Behind the lower leg of a wearable seat, a strut moves close to the wearer's trousers and hands. This part guards its lower end and covers two steel pins whose ends lie flush in the shank's sides. With the knee axis as datum, the pins are at the axis, 10 mm thick, and 53 mm behind and 176 mm below it, 8 mm thick. The shank is 51.6 mm wide down to 45 mm below the axis and narrows to 36.4 mm at 185 mm below and 28.8 mm at 200 mm below. Seen from the side, its top is round, with a radius of 17.5 mm about the axis. At 10 mm below the axis it reaches from 20.8 mm behind to 17.2 mm ahead, and from there both edges slant back by 0.28 mm per mm down, the rear one no further than 69.6 mm behind the axis. The strut's round sleeve, 30 mm across, reaches 68 mm behind the axis and 160 mm below it, or 59 mm behind and 109 mm below with the knee straight. Each side of the shank has lands with 1.9 mm pilot holes at 3 mm ahead, 31 mm below, and at 38 mm behind, 163 mm below. Overall width may not pass 70 mm. Expect knocks and oil. 3,000 are needed a year.

One moulding slides on from behind and does both jobs. Its sides follow the shank, 0.2 mm away at the rear and about 1 mm at the front, and have no openings at the pins, so they hide the pin ends and keep a loose one from walking out. A rounded boot begins 104 mm below the knee, 5 mm above the sleeve's highest end, and wraps the strut's lower end, with its inside about 72 mm behind the axis against the sleeve's 68. That 4 mm gap holds only with the knee fully bent. With the knee straight the sleeve's back stands 59 mm behind the axis and leaves 13 mm, enough for a fingertip, which is crushed as the wearer sits down. A deeper boot would only let whole fingers in under the sleeve, where the strut shortens. So a folded gaiter of oil-proof rubber has to close the gap, fixed along the boot's rim and, 70 mm higher with the knee straight, round the sleeve's back and sides. The sleeve sinks 51 mm as the knee bends, which leaves 19 mm for the folds. A lip round the outside of the boot, just under its rim, stands out 1.5 mm and is 2 mm high. It holds the gaiter's hem against the pull, and glue keeps the hem from slipping off backward. The gaiter is a piece of its own and is asked of its designer, nearly taut with the knee straight, so that a finger doesn't push it into the gap. The sleeve's designer is asked for a like lip, 75 mm above the sleeve's lower end. Without the gaiter the gap is open, and the seat must not be worn. Above the boot the back is open, because strut and thigh swing there.

The wall is 2 mm of glass-filled nylon, which keeps the cover about 57 mm wide, well inside 70 mm even with screw heads on it. All sides open toward the front, by 0.6° along the shank and 2° in the boot, so a single core draws out forward. A bead runs round the boot. Four 2.4 mm holes are drilled after moulding, in line with the shank's lands.

The model, in build123d:

```python
"""Shank cover. Goes on from behind. It guards the strut's lower end, and hides and holds both of the shank's pins."""

import math
from build123d import *

FINE_DRAFT = 0.6  # on faces that guide or slide
TUBE_X, TUBE_TOP, TUBE_MOUTH = -53, -198, -362
MOUTH_T, MOUTH_H, MOUTH_BLEND, MOUTH_R = 1.5, 10, 7, 4.5  # the collar round the mouth
BEAM_SLOPE, BEAM_FRONT, BEAM_REAR = 0.28, 20, -18  # its edges at the knee
CHEEK_HALF = 25.8
SHANK_WALL = 3.85
COVER_WALL, COVER_GAP = 2, 0.2
BOOT_Z, COVER_END = -104, -204
RIM_LIP = (1.5, 2)  # holds the gaiter's hem: how far it stands out of the boot, and its height
COVER_SCREWS = [(3, -31), (-38, -163)]
COVER_HOLE = 2.4
sin, cos, tan = (lambda a, f=f: f(math.radians(a)) for f in (math.sin, math.cos, math.tan))


def outline(view, at, way, corners):
    """A face in the view "xy", "xz" or "yz", at a distance along the third axis and looking its way. Corners are (u, v) or (u, v, radius)."""
    space = {"xy": lambda u, v, w: Vector(u, v, w), "xz": lambda u, v, w: Vector(u, w, v), "yz": lambda u, v, w: Vector(w, u, v)}[view]
    points, edges, ends = [space(c[0], c[1], at) for c in corners], [], []
    for k, p in enumerate(points):
        radius = corners[k][2] if len(corners[k]) > 2 else 0
        a, b = (points[k - 1] - p).normalized(), (points[(k + 1) % len(points)] - p).normalized()
        half = a.get_angle(b) / 2
        ends.append((p + a * (radius / tan(half)), p + (a + b).normalized() * (radius / sin(half) - radius), p + b * (radius / tan(half))) if radius else (p, None, p))
    for k, (first, middle, last) in enumerate(ends):
        if middle is not None:
            edges.append(Edge.make_three_point_arc(first, middle, last))
        edges.append(Edge.make_line(last, ends[(k + 1) % len(ends)][0]))
    face = Face(Wire(edges))
    return face if face.normal_at().dot(space(0, 0, way)) > 0 else -face


def sections(rows, draft):
    """Level sections (z, rear, front, half width at the rear, rear radius, front radius) whose sides close toward the front by the draft."""
    faces = []
    for z, rear, front, half, r0, r1 in rows:
        nose = half - (front - rear) * tan(draft)
        faces.append(outline("xy", z, 1, [(rear, -half, r0), (front, -nose, r1), (front, nose, r1), (rear, half, r0)]))
    return faces


def beam_rear(z):
    return max(BEAM_REAR + BEAM_SLOPE * z, TUBE_X - 16.6)


def beam_front(z):
    return BEAM_FRONT + BEAM_SLOPE * z


def mouth_row(above, proud, radius):
    """The tube's section so far above its mouth. It narrows upward with its bore."""
    deep, half = 17.7 + proud - above * tan(0.47), 15.4 + proud - above * tan(0.47)
    return (TUBE_MOUTH + above, TUBE_X - deep, TUBE_X + deep, half, radius, radius)


SHANK_ROWS = [  # z, rear, front, half width, rear and front radius
    (20, beam_rear(20), beam_front(20), CHEEK_HALF, 1, 3.5),
    (-45, beam_rear(-45), beam_front(-45), CHEEK_HALF, 1, 3.5),
    (-185, beam_rear(-185), beam_front(-185), 18.2, 1, 3.5),
    (TUBE_TOP - 2, beam_rear(TUBE_TOP), TUBE_X + 17.4, 14.4, 3.5, 3.5),
    (TUBE_TOP - 18, beam_rear(TUBE_TOP), TUBE_X + 16.5, 14.2, 3.5, 3.5),
    mouth_row(MOUTH_H + MOUTH_BLEND, 0, 3.5), mouth_row(MOUTH_H, MOUTH_T, MOUTH_R), mouth_row(0, MOUTH_T, MOUTH_R)]
BEAM_TAPER = math.degrees(math.atan2(SHANK_ROWS[1][3] - SHANK_ROWS[2][3], SHANK_ROWS[1][0] - SHANK_ROWS[2][0]))


def shank_row(z):
    """The shank's section at any height."""
    a, b = next((a, b) for a, b in zip(SHANK_ROWS, SHANK_ROWS[1:]) if z >= b[0])
    return tuple(u + (v - u) * (z - a[0]) / (b[0] - a[0]) for u, v in zip(a, b))


def land_half(x, z):
    """The shank's half width on a land, where it all but touches the cover."""
    _, rear, _, half, _, _ = shank_row(z)
    return half + COVER_GAP - 0.05 + (x - rear + 1) * tan(FINE_DRAFT)


def cover_screw_places():
    """On the shank's lands, z pointing out of them."""
    return [Pos(x, s * land_half(x, z), z) * Rot(-s * (90 + (BEAM_TAPER if z < -45 else 0)), 0, 0) for s in (-1, 1) for x, z in COVER_SCREWS]


def jacket_rows(out, front):
    """The cover round the beam, so far outside the shank."""
    rows = [*SHANK_ROWS[:4], (COVER_END - 1, *SHANK_ROWS[3][1:])]
    return [(z, rear - out - 0.8, nose + front, half + out, r0 + out + 1.8, 1) for z, rear, nose, half, r0, _ in rows]


def boot_rows(out):
    """The cover's round back over the strut, so far outside its inner face."""
    return [(z, rear - out, rear + reach, half + out, half + out - 0.6, 1) for z, rear, reach, half in ((BOOT_Z, -72, 32, 15.6), (-160, -71.5, 24, 15), (-196, -69.2, 20, 11.5))]


COVER_OUTLINE = [(-80, COVER_END), (beam_front(-198) + 2.5, COVER_END + 4, 3), (beam_front(-146) + 2.5, -146, 2), (beam_front(-141) - 2.5, -141, 2), (beam_front(-14) - 2.5, -14, 20),
                 (18.2, -4, 20), (18.2, 19, 18), (-21.6, 19, 19), (-21.6, -3), (-80, -3)]
drilled = True

out = COVER_GAP + COVER_WALL
with BuildPart() as cover:
    loft(sections(jacket_rows(out, 8), -FINE_DRAFT), ruled=True)
    loft(sections(boot_rows(COVER_WALL), -2), ruled=True)
    with BuildPart():  # the bead round the boot
        loft(sections([(z, rear - 6, front, half + 2.8, r0 + 2.8, r1) for z, rear, front, half, r0, r1 in boot_rows(COVER_WALL)], -2), ruled=True)
        extrude(outline("xz", -30, 1, [(beam_rear(BOOT_Z) - 5.4, BOOT_Z), (beam_rear(-185) - 4.6, -183, 12), (beam_rear(-185) - 2, -195), (beam_rear(-185) + 3, -195), (beam_rear(BOOT_Z) + 3, BOOT_Z)]), 60, mode=Mode.INTERSECT)
    with BuildPart():  # the gaiter's lip, just under the boot's rim; its ends run into the bead
        proud, height = RIM_LIP
        loft(sections(boot_rows(COVER_WALL + proud), -2), ruled=True)
        extrude(outline("xz", -30, 1, [(-80, BOOT_Z - 1), (beam_rear(BOOT_Z), BOOT_Z - 1), (beam_rear(BOOT_Z), BOOT_Z - 1 - height), (-80, BOOT_Z - 1 - height)]), 60, mode=Mode.INTERSECT)
    loft(sections(jacket_rows(COVER_GAP, 12), -FINE_DRAFT), ruled=True, mode=Mode.SUBTRACT)
    loft(sections(boot_rows(0), -2), ruled=True, mode=Mode.SUBTRACT)
    opening = [(z, rear - 20, rear + 3, half - SHANK_WALL + 20 * tan(2), 1, 1) for z, rear, _, half, _, _ in map(shank_row, (21, -45, BOOT_Z - 0.5))]
    loft(sections([*opening[:2], (opening[2][0], opening[2][1] - 20, *opening[2][2:])], 2), ruled=True, mode=Mode.SUBTRACT)
    extrude(outline("xz", -35, 1, COVER_OUTLINE), 70, mode=Mode.INTERSECT)
    if drilled:
        with Locations(*cover_screw_places()):
            Cylinder(COVER_HOLE / 2, 8, mode=Mode.SUBTRACT)

result = cover.part
```
